Datum: the floor of the well, its centre line, and its rear wall at floor level; mm.
- Dust container of a robot vacuum: at least 0.3 litre ahead of the filter, and 0.15 kg. The owner should see how full it is.
- Well: 166.4 wide and 58.3 deep at its floor, its walls opening by 0.55 degrees. At mid-depth each end wall has a notch for the lid's hook and its catch, 19 wide and open from the top down to 37 above the floor. Two ribs on the front wall, 53 to each side of the centre line, back the bin's sloping front up to height 50. The bin lifts out upward.
- Inlet gasket in front: opening 72 × 9.5, from 43.5 to 53 up. Its sealing plane leans 8 degrees, and is 58.7 ahead of the datum at height 58.
- Outlet gasket behind: opening 120 × 18, from 35 to 53 up.
- Both are soft foam and must survive daily emptying.
- Inside at the rear: filter 128 × 54 × 10, a 1 mm mesh before it, and a 4 mm foam seal behind it.
- Lid: on a flat rim at height 58. Its two hooks, 12 wide, grip 11 below the rim at mid-depth, 83.8 from the centre line.

Soft gaskets on two opposite sides would be scraped by an upright box, so I let the bin be a wedge. Its front follows the 8 degree plane and its other walls the well's draft, with about 0.2 mm of play. Lifted along the bisector, it leaves both gaskets within the first 20 mm. A 1.5 mm chamfer round the bottom and a bevel round each window lead the edges past the foam.

Clear ABS shows the dust and takes a knock against a waste bin. It is injection-moulded with 2 mm walls, and a slide on each long side forms a window with its bevel.

Ahead of the filter there is about 37 × 56 × 162 mm = 0.34 litre. Two upright guides clasp the filter and mesh and press them onto the rear seal, squeezing it from 4 to about 2.8 mm; they end 6 mm below the filter's top, so that it can be gripped.

On each end wall a block 12 mm long stands out 0.9 mm, and its lower edge is the ledge for the lid's hook.

The model, in build123d:

```python
"""Bin. The origin is on the ground under the robot's centre, with y forward and z up; the brief's datum lies at (0, -82.5, 12)."""

from math import cos, radians, sin, tan
from build123d import *

DRAFT = 0.55
WALL = 2
FLOOR = 12
BIN_X = 83
BIN_FRONT = -24.4
BIN_BACK = -82.3
BIN_TOP = 70
BIN_SLOPE = 8
INLET, OUTLET = (36, 55.5, 65), (60, 47, 65)   # half width and heights of the bin's two windows
BIN_Y, BIN_LATCH, BIN_LATCH_DROP = (BIN_FRONT + BIN_BACK) / 2, 12, 11
FILTER = (128, 54, 10)
INLET_Z = (INLET[1] + INLET[2]) / 2
BIN_FACE = Plane((0, BIN_FRONT + 0.55 - (BIN_TOP - INLET_Z) * tan(radians(BIN_SLOPE)), INLET_Z), x_dir=(1, 0, 0), z_dir=(0, -cos(radians(BIN_SLOPE)), sin(radians(BIN_SLOPE))))


def oblongs(width, height, places=((0, 0),), corner=0):
    with BuildSketch() as sketch:
        with Locations(*places):
            RectangleRounded(width, height, corner) if corner else Rectangle(width, height)
    return sketch.sketch


def span(x0, x1, y0, y1, corner=0):
    return oblongs(abs(x1 - x0), abs(y1 - y0), [((x0 + x1) / 2, (y0 + y1) / 2)], corner)


def drafted(sketch, z0, z1, angle=DRAFT, plane=Plane.XY):
    """The sketch, drawn at z0 and narrowing toward z1."""
    solids = []
    for face in sketch.faces():
        solid = Solid.extrude(Pos(0, 0, z0) * face, (0, 0, z1 - z0))
        if angle:
            walls = [f for f in solid.faces() if abs(f.normal_at().Z) < 0.5]
            solid = solid.draft(walls, Plane((0, 0, z0), z_dir=(0, 0, z1 - z0)), angle)
        solids.append(plane.location * solid)
    return solids


def grow(sketch, z0, z1, angle=DRAFT, plane=Plane.XY):
    add(drafted(sketch, z0, z1, angle, plane))


def sink(sketch, z0, z1, angle=DRAFT, plane=Plane.XY):
    add(drafted(sketch, z0, z1, angle, plane), mode=Mode.SUBTRACT)


def pierce(sketch, z0, z1, plane=Plane.XY):
    sink(sketch, z0, z1, 0, plane)


def with_left(sketch):
    return sketch + mirror(sketch, Plane.YZ, mode=Mode.PRIVATE)


FILTER_Y = BIN_BACK + 4.8
LATCH_FACE = BIN_X + 1.6


def bin_form(inset, bottom):
    """A wedge: its seals close only in the last 20 mm of its way into the well."""
    grown = 0.55 - inset
    with BuildPart() as form:
        grow(span(-BIN_X - grown, BIN_X + grown, BIN_BACK - grown, BIN_FRONT + 5), BIN_TOP, bottom)
        split(bisect_by=BIN_FACE.offset(inset), keep=Keep.TOP)
        fillet([edge for edge in form.edges() if abs(edge.tangent_at().Z) > 0.9], 5 + grown)
    return form.part


floor, half, bevel = FLOOR + WALL, FILTER[0] / 2, 1.5
back = Plane((0, BIN_BACK - 0.55, BIN_TOP), x_dir=(-1, 0, 0), z_dir=(0, cos(radians(DRAFT)), sin(radians(DRAFT))))
with BuildPart() as tub:
    add(bin_form(0, FLOOR))
    chamfer(tub.faces().sort_by(Axis.Z)[0].edges(), 1.5)  # leads past the gaskets
    grow(oblongs(2 * LATCH_FACE - 0.3, BIN_LATCH, [(0, BIN_Y)]), BIN_TOP, BIN_TOP - BIN_LATCH_DROP)  # catches of the lid
    add(bin_form(WALL, floor), mode=Mode.SUBTRACT)
    # Guides, which press the filter and its mesh onto the filter's seal
    front = FILTER_Y + FILTER[2] + 1.05
    grow(with_left(span(half + 0.2, half + 2.4, BIN_BACK + 0.5, front + 2.2) + span(half - 3.5, half + 2.4, front, front + 2.2)), floor, floor + FILTER[1] - 6)
    pierce(span(-INLET[0], INLET[0], *INLET[1:], 2), -BIN_FRONT - 2, -BIN_FRONT + 6, Plane.XZ)
    pierce(span(-OUTLET[0], OUTLET[0], *OUTLET[1:], 2), -BIN_BACK - 3, -BIN_BACK + 2, Plane.XZ)
    # Both windows are bevelled, so that the gaskets slide over their edges
    for (wide, low, high), face, middle in ((INLET, BIN_FACE, INLET_Z), (OUTLET, back, BIN_TOP)):
        sink(span(-wide - bevel - 0.7, wide + bevel + 0.7, low - middle - bevel - 0.7, high - middle + bevel + 0.7, 4.2), -0.5, 1.4, 55, face)

result = tub.part
```
